This is the hand grip on a card's ejector lever, and it also carries an identification tag. Take the lever's pivot as datum, x along the panel and y towards the person pulling.

The lever is flat steel, 2.28 mm thick. Its straight part lies between y = 30.7 and 37.2 and ends at x = 81. Two round notches of 2.5 mm radius, centred at x = 49.5 and 58.8, y = 29.2, bite into its rear edge. The panel's front face is at y = 10.

Ports above and the card below leave 5 mm of height, centred on the lever. Nothing may pass y = 45. The tag has two pins, 1.1 mm thick and 0.9 mm long, that enter the grip's front at x = 33 and 66.

A hand pushes or pulls with up to 100 N. Quantity: 10,000 a year.

With only 5 mm of height, the grip has to be a thin skin round the steel. I mould PC-ABS over the lever to a total of 4.4 mm, which leaves 1.06 mm on each face and 1.8 mm in front. Plastic fills the two notches and keys the grip against sliding off.

The rear face stands 19 mm from the panel, enough for fingers. Past the lever's end the grip turns back towards the panel as a hook, so a pulling finger doesn't slip off. The hook has a small through eye.

The mould opens across the thickness. The sides have 2° of draft from the middle plane, and the outer edges are rounded by 0.5 mm. The shallow marks, scoop and curved groove, which go 1.06 mm down, level with the steel's faces, all face the opening direction.

The tag holes don't, so they are drilled afterwards: 1.2 mm wide and 1 mm deep, which leaves 0.8 mm of plastic over the steel.

CAD program (FreeCAD, mm):

```python
"""Tag grip.

The origin is on the lever's pivot axis, halfway through the steel.
y points away from the person pulling, so the brief's y is -y here.
"""

import math

import FreeCAD as App
import Part
from FreeCAD import Vector

ARM_T = 2.28
GRIP_T, GRIP_DRAFT = 4.4, 2
ELBOW = [(-5.8, -11, 1.2), (-8.3, -13.5, 2), (-8, -17, 2), (8, -37.2, 10), (76.5, -37.2, 8), (81, -30.7, 1.2), (16.5, -30.7, 2), (7, -11, 3)]
KEY_NOTCHES = [(x, -29.2) for x in (49.5, 58.8)]  # they key the grip on
GRIP = [(15.5, -29, 0.7), (21.5, -39, 0.8), (77.5, -39, 10), (90.5, -20, 1.2), (79, -20, 1.2), (78, -23.3, 1), (80.5, -24.8, 0.8), (76, -29, 7)]
GRIP_EYE, GRIP_GROOVE, GRIP_SCOOP, TAG_HOLES = (84.3, -23.5), [(73, -33.5), (78.3, -31.8), (82.3, -27.3)], (30.5, -34), [33, 66]
TAG_HOLE, GRIP_MARKS = (1.2, 1), [(35.5 + 9.3 * k, -29.6) for k in range(5)]


def outline(corners, z=0, inset=0):
    """A wire round counterclockwise (x, y, radius) corners, moved in by the inset."""
    points = [Vector(x, y, z) for x, y, r in corners]
    arcs = []
    for i, (x, y, r) in enumerate(corners):
        p = points[i]
        u = (points[i - 1] - p).normalize()
        v = (points[(i + 1) % len(points)] - p).normalize()
        half = u.getAngle(v) / 2
        centre = p + (u + v).normalize() * (r / math.sin(half))
        middle = centre + (p - centre).normalize() * r
        reach = r / math.tan(half)
        # an inset shrinks outer corners and widens inner ones
        turn = 1 if v.cross(u).z > 0 else -1
        scale = 1 - turn * inset / r
        arcs.append([centre + (q - centre) * scale for q in (p + u * reach, middle, p + v * reach)])

    edges = []
    for arc, following in zip(arcs, arcs[1:] + arcs[:1]):
        edges.append(Part.Arc(*arc).toShape())
        edges.append(Part.makeLine(arc[2], following[0]))
    return Part.Wire(edges)


def rounded(corners, z=0):
    """A polygon of (x, y, radius) corners."""
    return Part.Face(outline(corners, z))


def make_arm():
    arm = rounded(ELBOW, -ARM_T / 2).extrude(Vector(0, 0, ARM_T))
    for x, y in KEY_NOTCHES:
        arm = arm.cut(Part.makeCylinder(2.5, ARM_T, Vector(x, y, -ARM_T / 2)))
    return arm


def make_groove():
    path = [Vector(x, y, ARM_T / 2) for x, y in GRIP_GROOVE]
    centre = Part.Circle(*path).Center
    sides = [(p - centre).normalize() for p in path]
    outer = [p + s for p, s in zip(path, sides)]
    inner = [p - s for p, s in zip(path, sides)]
    up = Vector(0, 0, 1)
    first = path[0] - up.cross(sides[0])
    last = path[2] + up.cross(sides[2])
    arcs = [
        Part.Arc(*outer),
        Part.Arc(outer[2], last, inner[2]),
        Part.Arc(inner[2], inner[1], inner[0]),
        Part.Arc(inner[0], first, outer[0]),
    ]
    return Part.Face(Part.Wire([a.toShape() for a in arcs])).extrude(Vector(0, 0, GRIP_T))


def make_grip():
    height = GRIP_T / 2
    inset = height * math.tan(math.radians(GRIP_DRAFT))
    grip = Part.makeLoft([outline(GRIP), outline(GRIP, height, inset)], True, True)
    top = max(grip.Faces, key=lambda f: f.CenterOfMass.z)
    grip = grip.makeFillet(0.5, top.Edges)

    up = Vector(0, 0, GRIP_T)
    marks = [
        rounded(
            [(x - 0.9, y - 1.5, 0.5), (x + 0.9, y - 1.5, 0.5), (x + 0.9, y + 1.5, 0.5), (x - 0.9, y + 1.5, 0.5)],
            ARM_T / 2,
        ).extrude(up)
        for x, y in GRIP_MARKS
    ]
    scoop = (
        rounded([(-6, 0, 0.6), (4, -2.4, 0.5), (4, 2.4, 0.5)], ARM_T / 2)
        .extrude(up)
        .translated(Vector(*GRIP_SCOOP, 0))
    )
    groove = make_groove()
    eye = Part.makeCone(1.4, 1.6, GRIP_T / 2, Vector(*GRIP_EYE, 0))

    for pocket in marks + [scoop, groove, eye]:
        grip = grip.cut(pocket)
    grip = grip.fuse(grip.mirror(Vector(0, 0, 0), Vector(0, 0, 1)))
    return grip.cut(make_arm())


result = make_grip()
for x in TAG_HOLES:
    result = result.cut(
        Part.makeCylinder(TAG_HOLE[0] / 2, TAG_HOLE[1], Vector(x, GRIP[1][1], 0), Vector(0, 1, 0))
    )
Part.show(result)
```
